In a 600 V switch the fixed contacts stay live when it is off. A guard in each pole must close the way to them from the fuse side, while the moving blades pass through it.

Distances count from the rotor axis, which lies 75 mm above the pole's base.

- Let no 12 mm finger through, with the blades in any position.
- Pass two blades, each 3.42 mm thick and 32 mm wide, with 6.35 mm between them. They swing 20° to each side of a line parallel to the base.
- Fill a bay 112.6 mm wide, from the base to a shield 144 mm above it.
- Fit between the blade bolt's washer, which sweeps out to 53 mm, and the face of the arc chute at 60 mm.
- Use the chute's two pilot holes for 2.9 mm screws: 48 mm above the base and 20 mm to one side of the middle, and 126 mm above and 20 mm to the other.
- Withstand arcs nearby and a 2,200 V test.
- Yearly need: 4,500.

Fingers must stay out and two swinging blades must get through, so the slots decide this part. One opening for both blades would be at least 13.2 mm wide and would admit a 12 mm finger. Each blade therefore has its own slot, 5.8 mm wide, with about 1.2 mm free on either side and a 4 mm web between the two.

At the guard the blade edges reach 39 mm above and below the axis. The slots are 90 mm long, which leaves 6 mm at each end.

The outline is 142 × 110.6 mm, so a gap of only 1 mm remains on every side of the bay. Two 3.3 mm holes match the chute's pilots.

It is routed from 2.4 mm GPO-3, a glass polyester laminate that insulates and resists tracking by arcs. A flat part needs no mould, and the sheet fits easily in the 7 mm between washer and chute.

The part in build123d (millimetres):

```python
"""Chute guard. Shuts a bay between fuse and fixed contact; each blade has a slot of its own, too narrow for a finger.
The origin lies on the pole's base, in the middle of the bay and at the chute's face, 60 from the rotor axis.
Y points up from the base, and X from the rotor toward the chute."""

from build123d import *

RIGHT = Vector(1, 0, 0)
STRIP = 3.42
BAR = 6.35
BARRIER_T = 2.4
POST_H = 75
POLE_PITCH = 115
CHUTE_H = 144
VENT_SCREWS = [(0, 48, -20), (0, 126, 20)]
GUARD_SLOT_L, GUARD_SLOT_W = 90, 5.8


def facing(way, points):
    """Places whose z axis points that way."""
    return [Plane(Vector(point), z_dir=way).location for point in points]


def holes(way, d, points, reach=8):
    """Round holes in the piece being built, to both sides of each point."""
    with Locations(*facing(way, points)):
        Cylinder(d / 2, 2 * reach, mode=Mode.SUBTRACT)


with BuildPart() as guard:
    with BuildSketch(Plane.YZ):
        with Locations((CHUTE_H / 2, 0)):
            RectangleRounded(CHUTE_H - 2, POLE_PITCH - BARRIER_T - 2, 2)
        with Locations((POST_H, 0)), GridLocations(0, BAR + STRIP, 1, 2):
            SlotOverall(GUARD_SLOT_L, GUARD_SLOT_W, mode=Mode.SUBTRACT)
    extrude(amount=-BARRIER_T)
    holes(RIGHT, 3.3, VENT_SCREWS)

result = guard.part
```
